- Left side of a shallow control box on a ball launcher, including its share of the frame seen round the front.
- Datum: the box's outer lower left front corner. The box is 640 wide, 416 high and 50 deep.
- Above and below: the top and bottom sides, of 1.5 mm sheet, run over this part's ends. Their front frames meet it in 45° mitres.
- Behind: a flat back sheet closes the box.
- The front opening begins 34 mm in from the left. A control plate sits in it, with its back 30 mm deep and 1 mm of air at the edge.
- A door pivots on an M5 screw at the opening's edge, 52 mm up and 10 mm deep. A spring clamps the door's hinge to that edge with 325 N, with a 1 mm friction washer between them. The shut door's tab rests on the frame.
- It gets knocked in vans and rained on. 800 a year.

Side, frame and recess wall follow one another round two corners, so a single strip of 1.5 mm 5052 makes all three: 50 mm of side, 34 mm of frame and a 30 mm lip running back to the control plate. The two folds also stiffen the thin sheet against knocks, and no cut edge faces the player.

The side is 413 mm long, since the top and bottom sheets each cover 1.5 mm of the height. The frame's ends are cut at 45° and stand back 0.5 mm along the edge, so each mitre has a 0.7 mm gap for the weld. At the outer corners the folds stop 3.5 mm short, and the weld must close that hole too, or rain gets in. Once all sides are welded to the back, the box is powder coated as one, which also covers the welds.

The pivot's thread cannot be cut in 1.5 mm sheet. A 6.4 mm hole in the lip takes an M5 clinch nut on the hidden side. It goes in before welding, while a press can still reach behind the lip. Its thread is plugged while the box is coated, or powder would clog it. The spring clamps hinge, friction washer and lip together at the screw itself, so its 325 N does not bend the frame.

CAD program (CadQuery, mm):

```python
"""Box left.

x runs right, y to the back and z up. The brief's datum, the box's outer lower left front corner, lies at (-320, -87, -218).
"""

from math import sqrt
import cadquery as cq

THIN = 1.5
BEND_R = 1.5  # inside radius
CLINCH = 6.4  # hole
BOX_X, BOX_Y, BOX_Z, BEZEL, RECESS = 320, (-87, -37), (-218, 198), 34, 30
OPEN_X = BOX_X - BEZEL
DOOR_PIVOT = (BOX_Y[0] + 10, -166)
SEAM = 0.5
SETBACK = BEND_R + THIN  # from the mould line to the end of a square bend


def block(low, high):
    """A box between two opposite corners."""
    size = [h - l for l, h in zip(low, high)]
    return cq.Workplane("XY", origin=low).box(*size, centered=False)


def bend(x, side, bottom, top):
    """An upright square bend about x, from the front wall to the wall on its left (side -1) or right (side 1)."""
    outer, inner = SETBACK, BEND_R
    return (
        cq.Workplane("XY", origin=(x, BOX_Y[0] + SETBACK, bottom))
        .moveTo(side * outer, 0)
        .threePointArc((side * outer / sqrt(2), -outer / sqrt(2)), (0, -outer))
        .lineTo(0, -inner)
        .threePointArc((side * inner / sqrt(2), -inner / sqrt(2)), (side * inner, 0))
        .close()
        .extrude(top - bottom)
    )


left, right = SETBACK - BOX_X, -OPEN_X - SETBACK  # the flat of the frame, between its bends
bend_y = BOX_Y[0] + SETBACK


def mitre(inset):
    """Lower and upper end of the frame, so far in from the box's outer side."""
    return BOX_Z[0] + inset + SEAM, BOX_Z[1] - inset - SEAM


# the uprights stand between top and bottom
side = block((-BOX_X, bend_y, BOX_Z[0] + THIN), (THIN - BOX_X, BOX_Y[1], BOX_Z[1] - THIN))

# the mitred frame
outer_z, inner_z = mitre(SETBACK), mitre(BEZEL - SETBACK)
frame = (
    cq.Workplane("XZ", origin=(0, BOX_Y[0], 0))
    .polyline([(left, outer_z[0]), (right, inner_z[0]), (right, inner_z[1]), (left, outer_z[1])])
    .close()
    .extrude(-THIN)
)

# the lip of the recess
lip_z = mitre(BEZEL)
lip = block((-OPEN_X - THIN, bend_y, lip_z[0]), (-OPEN_X, BOX_Y[0] + RECESS, lip_z[1]))
pivot = cq.Workplane("YZ", origin=(-OPEN_X, *DOOR_PIVOT)).circle(CLINCH / 2).extrude(2, both=True)

result = (
    side.union(bend(left, -1, *outer_z))
    .union(frame)
    .union(bend(right, 1, *lip_z))
    .union(lip)
    .cut(pivot)
)
```
